A brass drain fitting passes down through the floor of a clear plastic air filter bowl. This part secures it from outside, and must not keep the plastic under squeeze.

Heights from the bowl's flat underside:
- Fitting: thread M14 x 1 from the underside to 7.5 mm below. Above it a relief, 12.6 mm diameter, leads up to a brass shoulder 2 mm inside the floor. The shoulder is 16 mm round with two flats 14.2 mm apart.
- The hole in the floor is 16.5 mm in diameter and 2.2 mm deep.
- The rim of a drain knob below rises to 8.5 mm under the bowl.
- Air pressure presses the fitting onto the floor from inside, so this part takes only its own tightening.
- Water, -10 to 60 °C; undone with a spanner for service.
- 20,000 pieces a year.

An ordinary nut would tighten against the plastic, which creeps and can crack under a lasting squeeze. This one locks on brass. A plain collar, 2.2 mm high, reaches up through the floor's hole to the fitting's shoulder and holds the hexagon 0.2 mm off the bowl's underside. A 2 mm collar would bring the hexagon just level with the plastic and leave nothing for tolerances: a floor moulded 0.1 mm too thick would meet the hexagon first and stay squeezed. With 2.2 mm, that floor still has 0.1 mm of air under it; air pressure still seats the fitting.

The collar is 16 mm outside, so it enters the 16.5 mm hole, and 14.2 mm inside, so it clears the thread. With the two flats taken off, it still bears on about 34 mm² of shoulder.

The hexagon is 19 mm across flats and 3.5 mm high. That gives three and a half turns of thread, enough for a nut that carries no pressure, and leaves 4.8 mm to the knob when it is raised.

C360 brass doesn't rust in the drained water and cuts quickly. I turn the nut from hexagon bar, which leaves no flats to mill, and chamfer the corners.

The part in CadQuery (millimetres):

```python
"""Drain nut, collar upward. z = 0 is the hexagon's lower face, not the bowl's underside."""

from math import cos, radians, tan
import cadquery as cq

DRAIN_D = 14
DRAIN_NUT_AF = 19
DRAIN_NUT_H = 3.5
DRAIN_KEY_D = 16
DRAIN_KEY_AF = 14.2
DRAIN_RELIEF_W = 2
DRAIN_NUT_GAP = 0.2  # keeps the hexagon off the bowl's plastic


def hexagon_nut(d, across_flats, h):
    r = across_flats / 2 - 0.2
    bevel = 2 * tan(radians(30))
    profile = (
        cq.Workplane("XZ")
        .polyline([(d / 2, 0), (r, 0), (r + 2, bevel), (r + 2, h - bevel), (r, h), (d / 2, h)])
        .close()
        .revolve(360, (0, 0, 0), (0, 1, 0))
    )
    return cq.Workplane("XY").polygon(6, across_flats / cos(radians(30))).extrude(h).intersect(profile)


nut = hexagon_nut(DRAIN_D, DRAIN_NUT_AF, DRAIN_NUT_H)

# A plain collar reaches over the thread's relief to the fitting's shoulder
collar = (
    cq.Workplane("XY")
    .workplane(offset=DRAIN_NUT_H)
    .circle(DRAIN_KEY_D / 2)
    .circle(DRAIN_KEY_AF / 2)
    .extrude(DRAIN_RELIEF_W + DRAIN_NUT_GAP)
)

result = nut.union(collar)
```
